A small motor's stator has one coil wound directly on each of its twelve teeth. This part covers an end of the steel stack, so that the wire never touches steel there. Datum: the stack's end face and its axis.

- Stack: 48 mm bore, twelve parallel teeth 6 mm wide. Slots run from radius 25 to 33.6, with 2.4 mm mouths; one is centred at 0 degrees.
- At one end of the stack four steel pegs, 2 mm across, stand 0.3 mm proud at radius 34.5, at 15 degrees and every 90 degrees on. The other end has pits instead.
- Slot liners stick out 1.5 mm.
- End turns fill radius 25.5 to 33.8, up to 5.9 mm high, and must be held in while wound.
- A flat ring, board or film, rests 6.5 mm up. It has 1.2 mm holes at radius 34.8, at 0, 120 and 240 degrees.
- The surrounding bore is 73.4 mm. At the end with the pits it narrows to 71.1 mm, as cast, from 7 mm up.
- Class F winding at 311 V, soaked in resin.
- 40,000 a year.

The part has to insulate the stack's end and act as a bobbin flange for twelve coils. Its outline repeats the slots, so it is moulded. Flame-retardant PA6 with 30 % glass stays stiff under wire tension; its ageing at class F temperature is to be tested.

A 1.5 mm plate covers the teeth and ends level with the slot liners. Round the outside stands a fence to 6.5 mm, from radius 34.15 to 35.4 at its foot, so it clears the end turns and carries the ring above them. On the bore side each tooth gets a finger 1.1 mm thick and 5.8 mm wide, which stops the wire from slipping into the rotor's space. Fence and fingers lean slightly for release.

Three 1 mm pegs on the fence enter the ring's 1.2 mm holes and rise 1.8 mm. Their tips, 8.3 mm up, pass the narrow cast bore with only 0.25 mm to spare, so the first castings are to be measured there. Four pockets, 2.4 mm across and 0.4 mm deep, clear the steel pegs at one end of the stack; the other end has none, so the plate lies flat at either.

CAD program (CadQuery, mm):

```python
"""End insulator."""

import math
import cadquery as cq


def tan(degrees):
    return math.tan(math.radians(degrees))


def polar(radius, degrees):
    return radius * math.cos(math.radians(degrees)), radius * math.sin(math.radians(degrees))


STATOR_BORE = 48
SLOTS, TOOTH_W, SLOT_TOP, SLOT_FLOOR, SLOT_MOUTH, SLOT_R = 12, 6, 25, 33.6, 2.4, 0.6
END_PLATE_T = 1.5
FENCE_H = 6.5
FENCE_R = 35.4
INTERLOCK_D = 2
INTERLOCK_H = 0.3
INTERLOCK_R = 34.5
INTERLOCKS = 4
PEG_R = 34.8
PEG_ANGLES = (0, 120, 240)
STAR_T = 1.2


def turned(profile):
    """A solid of revolution about Z through (radius, z) points."""
    return cq.Workplane("XZ").polyline(profile).close().revolve(360, (0, 0, 0), (0, 1, 0))


def slot_half(distance):
    """Half the width of a slot between parallel teeth, at that distance from the axis."""
    return distance * tan(180 / SLOTS) - TOOTH_W / 2 / math.cos(math.pi / SLOTS)


def slot_corners():
    top, floor = SLOT_TOP, SLOT_FLOOR
    return [(top, -slot_half(top)), (floor, -slot_half(floor)), (floor, slot_half(floor)), (top, slot_half(top))]


def slotted_ring(outer, bore, thickness):
    slot = (
        cq.Workplane("XY")
        .polyline(slot_corners())
        .close()
        .extrude(thickness)
        .edges("|Z")
        .fillet(SLOT_R)
    )
    mouth = cq.Workplane("XY").center(SLOT_TOP - 1, 0).rect(4, SLOT_MOUTH).extrude(thickness)
    slot = slot.union(mouth)
    ring = cq.Workplane("XY").circle(outer).circle(bore).extrude(thickness)
    for k in range(SLOTS):
        ring = ring.cut(slot.rotate((0, 0, 0), (0, 0, 1), 360 * k / SLOTS))
    return ring


STATOR_INTERLOCKS = [polar(INTERLOCK_R, 180 / SLOTS + 360 * k / INTERLOCKS) for k in range(INTERLOCKS)]

plate = slotted_ring(FENCE_R, STATOR_BORE / 2 + 0.05, END_PLATE_T)
outer_fence = turned([
    (SLOT_FLOOR + 0.55, END_PLATE_T),
    (FENCE_R, END_PLATE_T),
    (FENCE_R - 0.08, FENCE_H),
    (SLOT_FLOOR + 0.63, FENCE_H),
])
inner_fence = (
    cq.Workplane("XY", origin=(0, 0, END_PLATE_T))
    .polarArray(STATOR_BORE / 2 + 0.65, 180 / SLOTS, 360, SLOTS)
    .rect(1.1, TOOTH_W - 0.2)
    .extrude(FENCE_H - END_PLATE_T, taper=1)
)
pegs = (
    cq.Workplane("XY", origin=(0, 0, FENCE_H))
    .pushPoints([polar(PEG_R, a) for a in PEG_ANGLES])
    .circle(0.5)
    .extrude(STAR_T + 0.6)
)
# room for the last sheet's pegs
interlocks = (
    cq.Workplane("XY")
    .pushPoints(STATOR_INTERLOCKS)
    .circle(INTERLOCK_D / 2 + 0.2)
    .extrude(INTERLOCK_H + 0.1)
)

result = plate.union(outer_fence).union(inner_fence).union(pegs).cut(interlocks)
```
